A gripper's two fingers are driven by one pinion, and each finger's carriage needs a toothed part that meshes with it. Take the pinion's axis as datum, with the finger closed and y along its travel; opening moves it 40 mm toward +y. The pinion has 26 teeth of module 1 with a 20° pressure angle and is 6 mm wide; its teeth end 0.4 mm below the carriage. The carriage lies flat on top of this part and has screw holes for M2.5 at x = 16.6, y = 16, 28 and 40; the screws reach 5 mm below it. The carriage's edge is at x = 19, and the guide's runner ends at x = 10. Two fixed 4 mm pins at x = 13 stop the travel against this part's ends, at y = 83 when open and −50.8 when closed. The finger force peaks at 140 N, and at a stop the motor pushes with 277 N. Quantity: 4,000 a year.

The stops fix the length: the ends lie at y = −50 and 43, so the bar is 93 mm long and meets one pin at exactly 40 mm of opening. The other it meets 0.8 mm past closed, so the fingers can still press.

The section is 7 × 6 mm. The tooth tips stand at x = 12, which is 2 mm clear of the runner, and the back is flush with the carriage at 19. Behind the tooth roots 4.75 mm remain, enough for three M2.5 threads right through. Eighteen gaps cover the 40 mm of travel with 6 mm or more to spare at both ends, and each is 0.08 mm wider than half the pitch, for backlash.

The pinion overlaps the teeth by 5.6 mm, so at a stop one tooth bears about 277 / (5.6 × 0.48) = 103 MPa, which plain C45 stands. Bright bar is not stocked in 7 × 6 mm, so the part is sawn from 10 × 6 mm; its toothed side is milled down to 7 mm, and then the teeth and threads are cut.

The part in build123d (millimetres):

```python
"""Rack. z runs along the pinion's axis: this part's lower face is at z = 42, and the carriage lies on it at z = 48."""

import math
from types import SimpleNamespace
from build123d import *

DRAFT = 1.5
MODULE, PINION_TEETH, TEETH_TOP, TEETH_WIDE, BACKLASH = 1, 26, 42, 6, 0.08
RACK_BACK, RACK_FROM, RACK_TO, RACK_SCREWS = 19, -50, 43, ((16.6, 16), (16.6, 28), (16.6, 40))
CARRIAGE_TOP = 48
FINGER_TRAVEL = 40
PITCH = {2: 0.4, 2.5: 0.45, 3: 0.5, 4: 0.7, 6: 1, 8: 1, 16: 1.5, 20: 1.5}
DRILL_POINT = math.tan(math.radians(31))


def outline(points, plane=Plane.XZ):
    """A closed sketch through the points; a third number rounds that corner."""
    with BuildSketch(plane) as sketch:
        with BuildLine():
            Polyline([point[:2] for point in points], close=True)
        make_face()
        for u, v, radius in (point for point in points if len(point) > 2):
            fillet(sketch.vertices().sort_by_distance((u, v, 0))[0], radius)
    return sketch.sketch


def spun(points, place=Location()):
    """The solid of a profile about the z axis of a place."""
    return Solid.revolve(outline(points).face(), 360, Axis.Z).moved(place)


def taper(length, degrees=DRAFT):
    return abs(length) * math.tan(math.radians(degrees))


def both_sides(half):
    """The points, and their mirror images across the first axis in reverse."""
    return [*half, *((u, -v, *rest) for u, v, *rest in half[::-1])]


def holes(points, top, way, d, depth, tap=0, sink=None, ream=False, blind=False, plane=Plane.XY):
    """A pattern of like holes, entered at the height top and running up (way 1) or down (-1). tap: length of thread; sink: counterbore (across, deep)."""
    return SimpleNamespace(starts=[plane.from_local_coords((u, v, top)) for u, v in points], way=plane.z_dir * way, d=d, depth=depth, tap=tap, sink=sink, ream=ream, blind=blind)


def drill(*patterns):
    """Takes hole patterns out of the piece that is being built."""
    cutters = []
    for p in patterns:
        r = p.d / 2
        core = r - PITCH[p.d] / 2 if 0 < p.tap < p.depth else r
        mouth = [(p.sink[0] / 2, 0), (p.sink[0] / 2, p.sink[1]), (r, p.sink[1])] if p.sink else [(r, 0)]
        step = [(r, p.tap), (core, p.tap)] if core < r else []
        cutter = spun([(0, 0), *mouth, *step, (core, p.depth), (0, p.depth + p.blind * core * DRILL_POINT)])
        cutters += [cutter.moved(Plane(start, z_dir=p.way).location) for start in p.starts]
    add(cutters, mode=Mode.SUBTRACT)


PINION_R = MODULE * PINION_TEETH / 2
RACK_PITCH = math.pi * MODULE
RACK_GAPS = [-FINGER_TRAVEL + k * RACK_PITCH for k in range(-2, 16)]


def rack_holes():
    return holes(RACK_SCREWS, CARRIAGE_TOP, -1, 2.5, TEETH_WIDE, tap=TEETH_WIDE)


tip, root, half = PINION_R - MODULE, PINION_R + 1.25 * MODULE, (RACK_PITCH / 2 + BACKLASH) / 2
gap = both_sides([(root, half - taper(root - PINION_R, 20)), (tip, half + taper(MODULE, 20))])
with BuildPart() as rack:
    with BuildSketch(Plane.XY.offset(TEETH_TOP)):
        Polygon((tip, RACK_FROM), (RACK_BACK, RACK_FROM), (RACK_BACK, RACK_TO), (tip, RACK_TO), align=None)
        with Locations(*((0, y) for y in RACK_GAPS)):
            Polygon(*gap, align=None, mode=Mode.SUBTRACT)
    extrude(amount=TEETH_WIDE)
    drill(rack_holes())

result = rack.part
```
